In a drone's three-axis camera gimbal, one arm hangs from the yaw motor and holds the roll motor behind the camera. Design that arm; 100 a year.

All sizes are in mm from the camera's centre. The yaw motor's turning face looks down, 98 above. The roll motor's fixed face looks aft, 56 behind, with its axis through the centre. Both motors are 28 across and have a hollow shaft of 5 mm bore and two M2.5 threads, 8 either side of the axis, for screws 6 long. The threads are 4.5 deep.

The arm also houses the gimbal's potted controller, 38 × 38 × 9, which is glued in. Cables run from the yaw shaft to the controller and on to the roll shaft, and must not hang loose.

Ahead of the roll motor's face, keep out of a radius of 53 about the roll axis, where camera and cables swing. The arm yaws 150° to either side. From 54 ahead of the yaw axis, a radar and its bracket hang down to 93 above the camera's centre, and the arm must pass below them. The whole gimbal weighs 350 g and sees 3.5 g. It works in rain.

The load is about 12 N, so stiffness and cable room decide the shape. It has a hollow box, a neck and a leg with an inner channel, which PA12 powder printing makes in one piece without tools.

The box lies between 53 and 83 mm above the camera's centre, right at the edge of the 53 mm swing. It is 47 mm wide with 2.5 mm side walls, and open below so that the controller can be glued under its roof.

A 28 mm neck rises from the box to the yaw motor. It is bored to 23 mm, which lets cables and a screwdriver reach the motor's face from below. It also lets the box turn 10 mm below the radar.

The leg behind the camera is 30 mm wide and 12 mm thick. A channel 9 mm deep in its back takes the cables down to the roll shaft, and a slot joins it to the box. The arm's shape alone doesn't hold the cables in the open channel, and any that sagged out of the open box would be in the camera's swing at once. So they are fixed as they are laid, with a dab of neutral-cure silicone on the controller's underside, 17 mm above the swing, and another halfway down the channel. This leaves them free to twist at both shafts. The silicone needs about two days to cure before the gimbal turns.

At both motors 3 mm of material remains under the screw heads. Screws of 6 mm then enter 3 mm, and can't touch bottom in the 4.5 mm threads.

The model, in CadQuery:

```python
"""Yaw arm."""

import cadquery as cq

SHEET_T = 2
SKIN = 2.5
NOSE_Z = (-62, 44)
DAMPER_H = 12
CAMERA_AT = (0, -490, -190)
GIMBAL_MOTOR_D, GIMBAL_MOTOR_H, GIMBAL_BORE, GIMBAL_SCREW = 28, 14, 6, 8
GIMBAL_TOP = NOSE_Z[0] - CAMERA_AT[2] - SHEET_T - DAMPER_H - SHEET_T
YAW_BOX = (47, 53, 83)
YAW_LEG_Y = (56, 68)
CLEAR = {2.5: 2.9, 3: 3.4, 4: 4.5, 5: 5.5, 6: 6.6, 8: 8.6}


def block(xs, ys, zs):
    return (
        cq.Workplane("XY")
        .box(xs[1] - xs[0], ys[1] - ys[0], zs[1] - zs[0], centered=False)
        .translate((xs[0], ys[0], zs[0]))
    )


def gimbal_holes(face, depth):
    """The cable way and the two screw holes at a gimbal motor's face."""
    return (
        face.circle(GIMBAL_BORE / 2)
        .pushPoints([(s * GIMBAL_SCREW, 0) for s in (1, -1)])
        .circle(CLEAR[2.5] / 2)
        .extrude(-depth)
    )


ROLL_MOTOR = cq.Workplane("XZ", origin=(0, YAW_LEG_Y[0], 0))
YAW_FLOOR = 3

half, low, high = YAW_BOX[0] / 2, *YAW_BOX[1:]
top = GIMBAL_TOP - GIMBAL_MOTOR_H
motor_r = GIMBAL_MOTOR_D / 2

yaw_boss = cq.Workplane("XY", origin=(0, 0, high)).circle(motor_r).extrude(top - high)
leg = (
    cq.Workplane("XZ", origin=(0, YAW_LEG_Y[0], 0))
    .moveTo(-motor_r - 1, 0)
    .threePointArc((0, -motor_r - 1), (motor_r + 1, 0))
    .lineTo(motor_r + 1, low + 2)
    .lineTo(-motor_r - 1, low + 2)
    .close()
    .extrude(YAW_LEG_Y[0] - YAW_LEG_Y[1])
)
boss_bore = (
    cq.Workplane("XY", origin=(0, 0, top - YAW_FLOOR))
    .circle((GIMBAL_MOTOR_D - 5) / 2)
    .extrude(low - top)
)

arm = (
    block((-half, half), (-22, YAW_LEG_Y[1]), (low, high))
    .edges("|Z or >Z")
    .fillet(5)
    .union(yaw_boss)
    .union(leg)
    .cut(block((SKIN - half, half - SKIN), (SKIN - 22, YAW_LEG_Y[0]), (low, high - 4)))  # room for the gimbal's controller
    .cut(boss_bore)
    .cut(block((-11.5, 11.5), (YAW_LEG_Y[0] + YAW_FLOOR, YAW_LEG_Y[1]), (-7, low + 23)))  # cable channel; silicone halfway down and under the controller holds the cables
    .cut(block((-5, 5), (YAW_LEG_Y[0] - 1, YAW_LEG_Y[1]), (low + 2, low + 23)))
    .cut(gimbal_holes(cq.Workplane("XY", origin=(0, 0, top)), YAW_FLOOR))
    .cut(gimbal_holes(ROLL_MOTOR, YAW_FLOOR))
)

result = arm
```
